Design the moving element of a safety valve for an air tank. It carries a rubber disc, 7 x 1.5 mm, that seals on a raised lip 5.5 mm across. Count heights from the lip's top; the disc is pressed 0.2 mm onto it. The lip stands 1 mm above an 8.5 mm flange.

The chamber is 9.25 mm across, with three side vents 4 mm in diameter centred at 0.8 mm. Three breathers, 3 mm in diameter and centred at 11.3 mm, let air out from round the spring. A spring, 8.6 mm outside and 6.6 inside, is 14.5 mm long when fitted and pushes up against an adjuster at 16.8 mm, which has a 4.0 mm hole to guide you. The rate is 2.85 N/mm.

The disc leaves the lip at 9.2 bar. The valve then has to snap at least 1.45 mm open, with hardly any further rise in pressure, and stop at 3.6 mm. A dust cap ends at 26.8 mm with an 8 mm hole; the user should see the tip outside it. Quantity 5,000 a year.

The disc leaves the lip after 0.2 mm, and the rest of the 1.45 mm costs 3.6 N more spring force. On the lip's 23.8 mm² alone that would need another 1.5 bar, so the element has to catch more air once it cracks open. Its head is 8.9 mm across, 62 mm², and a skirt stands 0.3 mm below the disc to trap the escaping air. Only 5 mm² is left round the head, so the trapped air lifts it.

The head is 2.8 mm high and puts the spring's foot at 2.3 mm. Its recess, 7 mm across and 1.8 mm deep, takes the disc and leaves 1 mm of metal above.

Inside the spring the stem is 5.8 mm thick. It steps down to 3.9 mm at 13.2 mm, and that shoulder meets the adjuster after 3.6 mm of lift. The thin part slides in the 4.0 mm hole and ends at 30.8 mm, 4 mm outside the cap.

It is turned from brass C360, the stem in two lengths so that it doesn't spring away from the tool.

The part in CadQuery (millimetres):

```python
"""Poppet, shut. The lip's top is at z = 2.2, so heights here are 2.2 mm more than those counted from the lip."""

import cadquery as cq

BREAK = 0.5  # chamfer on turned edges
SV_TIP = 33
SV_SEAT = 2.2
SV_LIFT = 3.6
DISC_D, DISC_T, DISC_SQUEEZE, SKIRT = 7, 1.5, 0.2, 0.3  # air caught inside the poppet's skirt pops it open
POPPET_D, POPPET_HEAD, POPPET_GUIDE_D, POPPET_STEM_D = 8.9, 2.8, 5.8, 3.9  # the head lets less air by than the breathers let out
SPRING_FITTED = 14.5
DISC_Z = SV_SEAT - DISC_SQUEEZE
POPPET_Z = DISC_Z - SKIRT
SPRING_Z = POPPET_Z + POPPET_HEAD
ADJUSTER_Z = SPRING_Z + SPRING_FITTED

poppet = (
    cq.Workplane("XY", origin=(0, 0, POPPET_Z))
    .circle(POPPET_D / 2)
    .extrude(POPPET_HEAD)
    .faces(">Z")
    .workplane()
    .circle(POPPET_GUIDE_D / 2)
    .extrude(ADJUSTER_Z - SV_LIFT - SPRING_Z)
    .faces(">Z")
    .workplane()
    .circle(POPPET_STEM_D / 2)
    .extrude(SV_TIP - (ADJUSTER_Z - SV_LIFT))
    .faces(">Z")
    .edges()
    .chamfer(BREAK)
    .faces("<Z")
    .workplane()
    .hole(DISC_D, SKIRT + DISC_T)
)

result = poppet
```
